A film-patching unit slides along a conveyor on two parallel round rails, and this part is one of them; 24 are needed a year. Two feet hold it, each bored 22.1 mm and 34 mm long, with their centres 844 mm apart. Between them runs a saddle on bushes of 22.1 mm bore. A bronze key reaches in from the rail's outer side, level with its axis. Its nose is 4.96 mm wide, 12 mm long and 1.8 mm high. Measured from the front foot's centre, the key's centre travels from 39.5 to 739.5 mm on the left rail and from 54 to 754 mm on the right, and one part must serve both. The key passes on up to 4.2 N m of roll and is pressed inward as a clamp. The saddle weighs on the rail with up to 140 N in use, where sag must stay under 1.5 mm, and with 240 N when someone leans on the unit. The air is dry, with paper dust.

The rail is slideway and beam at once, so I use stainless 304 tube, 22 mm outside with a 3 mm wall. It is sawn from 7/8 inch stock and ground to size for the bushes. Its 8,280 mm⁴ sag by 1.1 mm under 140 N at mid-span; 240 N gives 50.6 N m and 67 MPa.

A keyway 5 mm wide and 1.5 mm deep takes the nose. That is shallower than the nose is high, so the key's shoulders stay about 0.6 mm off the round, ground surface and the clamp can't mark it. It also leaves 1.5 mm of wall beneath. Lying level with the axis, the keyway is where vertical bending stresses the tube least.

The keyway is 743.5 mm long overall, which covers the key's travel on both sides with one part. The tube is 950 mm long and runs past both feet. A 0.3 mm chamfer at each end leads the bushes on.

The model, in FreeCAD:

```python
"""Tube. It is ground outside, as the saddles' slideway.

z runs along it from its front end, with the front foot's centre at z = 82, and x points to the rail's outer side.
TUBE_FRONT and KEYWAY are measured from a point 366 behind that end.
"""

import FreeCAD as App
import Part
from FreeCAD import Vector

X = Vector(1, 0, 0)
Y = Vector(0, 1, 0)
Z = Vector(0, 0, 1)
TUBE_D = 22
TUBE_WALL = 3
TUBE_FRONT = -366
TUBE_LENGTH = 950
TUBE_CHAMFER = 0.3  # it breaks the edge at each end
LENGTH_RANGE = (-257, 443)
KEY_Y = (12.5, 27)
KEY_D = 12
KEY_WIDTH = 5
KEYWAY_DEPTH = 1.5
KEYWAY = (KEY_Y[0] + LENGTH_RANGE[0] - KEY_D, KEY_Y[1] + LENGTH_RANGE[1] + KEY_D)


def slot(d, ends):
    """What an end mill sweeps between two spots along z, seen along x."""
    a, b = ends
    r = d / 2
    return Part.Face(Part.Wire([
        Part.LineSegment(a + Y * r, b + Y * r).toShape(),
        Part.Arc(b + Y * r, b + Z * r, b - Y * r).toShape(),
        Part.LineSegment(b - Y * r, a - Y * r).toShape(),
        Part.Arc(a - Y * r, a - Z * r, a + Y * r).toShape(),
    ]))


KEYWAY_ENDS = [X * (TUBE_D / 2) + Z * (y - TUBE_FRONT) for y in KEYWAY]

tube = Part.makeCylinder(TUBE_D / 2, TUBE_LENGTH)
tube = tube.makeChamfer(TUBE_CHAMFER, [e for e in tube.Edges if isinstance(e.Curve, Part.Circle)])
tube = tube.cut(Part.makeCylinder(TUBE_D / 2 - TUBE_WALL, TUBE_LENGTH))
tube = tube.cut(slot(KEY_WIDTH, KEYWAY_ENDS).extrude(X * -KEYWAY_DEPTH))

result = tube
Part.show(result)
```
